The large servo motors of our robot have their plugs in a chamber at the rear end. Please design its cover. It comes off only when a motor or a cable is changed, and must keep out dust and water to IP67.

The chamber's rim is a square of 180 mm with its corners cut off 96 mm from the centre; it is 8 mm wide along the sides and 16 at the cut corners. A ring of closed-cell sponge, 2 mm thick, lies on it. On the diagonals, 87.5 mm from the centre, are four M5 threads. Round each stands a land 8 mm across and 1.4 mm high, on which the cover comes to rest. The plugs stay below the rim.

Three motors a robot make 3,600 covers a year.

Nothing inside reaches above the rim, so the cover can be a flat plate with the rim's outline and four 5.5 mm holes. It needs no bend and no machining: it is cut by laser from aluminium 5052, tumbled and painted.

What matters is that it stays flat between screws 124 mm apart. The lands stop it at 1.4 mm, which squeezes the sponge by 30 % at the screws however hard they are tightened. Sponge pushes back only lightly, so I choose 4 mm of sheet without ribs. Stiffness grows with the cube of thickness, and a 2 mm plate would bow eight times as far. Whether the seal holds to IP67 is to be tested.

Corners are rounded to 6 mm. From each hole's edge to the cut corner there are still 5.7 mm of metal.

The model, in build123d:

```python
"""Motor cover."""

import math
from typing import NamedTuple
from build123d import *

class Round(NamedTuple):
    """A circle that an outline wraps. Its other points are corners (u, v, radius). Outlines run anticlockwise."""
    u: float
    v: float
    r: float


class Motor(NamedTuple):
    side: float
    long: float
    flange: float
    pilot: float
    circle: float
    screw: int
    shaft: float
    shaft_long: float
    key: tuple
    stack: float
    gear_screw: int


CLEAR = {3: 3.4, 4: 4.5, 5: 5.5, 6: 6.6, 8: 9, 10: 11, 12: 13.5, 16: 17.5, 20: 24}
PRESS_NUTS = {4: (5.5, 7, 3.2), 5: (6.5, 8.5, 4.2), 6: (8, 10, 5.1)}  # hole in the sheet, outside, height
LARGE = Motor(side=180, long=207, flange=16, pilot=130, circle=215, screw=10, shaft=32, shaft_long=58, key=(10, 8, 40), stack=106, gear_screw=8)
COVER = 4


def polar(r, angle):
    return r * math.cos(math.radians(angle)), r * math.sin(math.radians(angle))


def cover_screws(motor):
    return [polar(motor.circle / 2 - motor.screw - 10, angle) for angle in (45, 135, 225, 315)]


def tangents(circles):
    """The outward normal of the straight from each circle to the next."""
    normals = []
    for (u0, v0, r0), (u1, v1, r1) in zip(circles, circles[1:] + circles[:1]):
        run = Vector(u1 - u0, v1 - v0)
        way, lean = run.normalized(), (r0 - r1) / run.length
        normals.append(way * lean + Vector(way.Y, -way.X) * math.sqrt(1 - lean * lean))
    return normals


def contour(outline, level=0, inset=0, along="z"):
    """An outline as straights and arcs, square to an axis at that level; (u, v) are the other two axes in their order."""
    normals = tangents([p if isinstance(p, Round) else (p[0], p[1], 0) for p in outline])
    lay = {"x": lambda p: (level, p.X, p.Y), "y": lambda p: (p.X, level, p.Y), "z": lambda p: (p.X, p.Y, level)}[along]
    arcs = []
    for k, point in enumerate(outline):
        before, after, centre, r = normals[k - 1], normals[k], Vector(point[0], point[1]), point[2]
        if not isinstance(point, Round):
            r = math.copysign(r, before.cross(after).Z)
            centre -= (before + after) * (r / (1 + before.dot(after)))
        middle = Vector((after - before).Y, -(after - before).X).normalized() * math.copysign(1, r)
        arcs.append([lay(centre + n * (r - inset)) for n in (before, middle, after)])
    return Wire([edge for k, arc in enumerate(arcs) for edge in (Edge.make_line(arcs[k - 1][2], arc[0]), Edge.make_three_point_arc(*arc))])


def oblong(u0, u1, v0, v1, r):
    return [(u0, v0, r), (u1, v0, r), (u1, v1, r), (u0, v1, r)]


def swung(outline, angle, u=0, v=0):
    """An outline of corners, turned about the origin and then shifted."""
    c, s = polar(1, angle)
    return [(u + c * a - s * b, v + s * a + c * b, r) for a, b, r in outline]


def octagon(side, corner, r):
    """A square whose corners are cut at that distance from its middle."""
    flat = corner * math.sqrt(2) - side / 2
    return [p for quarter in (0, 90, 180, 270) for p in swung([(side / 2, -flat, r), (side / 2, flat, r)], quarter)]


def opening(size):
    if isinstance(size, tuple) and len(size) == 2:
        r, v = size[0] / 2, size[1] / 2
        u = math.sqrt(r * r - v * v)
        return Face(Wire([edge for s in (1, -1) for edge in (Edge.make_three_point_arc((s * u, -s * v), (s * r, 0), (s * u, s * v)), Edge.make_line((s * u, s * v), (-s * u, s * v)))]))
    if isinstance(size, tuple):
        return Face(contour(oblong(-size[0] / 2, size[0] / 2, -size[1] / 2, size[1] / 2, size[2])))
    return Face(Wire.make_circle((PRESS_NUTS[int(size[1:])][0] if isinstance(size, str) else size) / 2))


def flat(outline, thick, holes, window=None):
    with BuildPart() as sheet:
        with BuildSketch():
            add(Face(contour(outline)))
            add([Pos(x, y) * opening(size) for x, y, size in holes] + ([Face(contour(window))] if window else []), mode=Mode.SUBTRACT)
        extrude(amount=thick)
    return sheet.part


def motor_outline(motor, wall=0):
    return octagon(motor.side - 2 * wall, motor.circle / 2 - motor.screw - 1.5 - 2 * wall, 6)


motor = LARGE
thick = COVER
window = None
hole = CLEAR[5]

result = flat(motor_outline(motor), thick, [(*at, hole) for at in cover_screws(motor)], window)
```
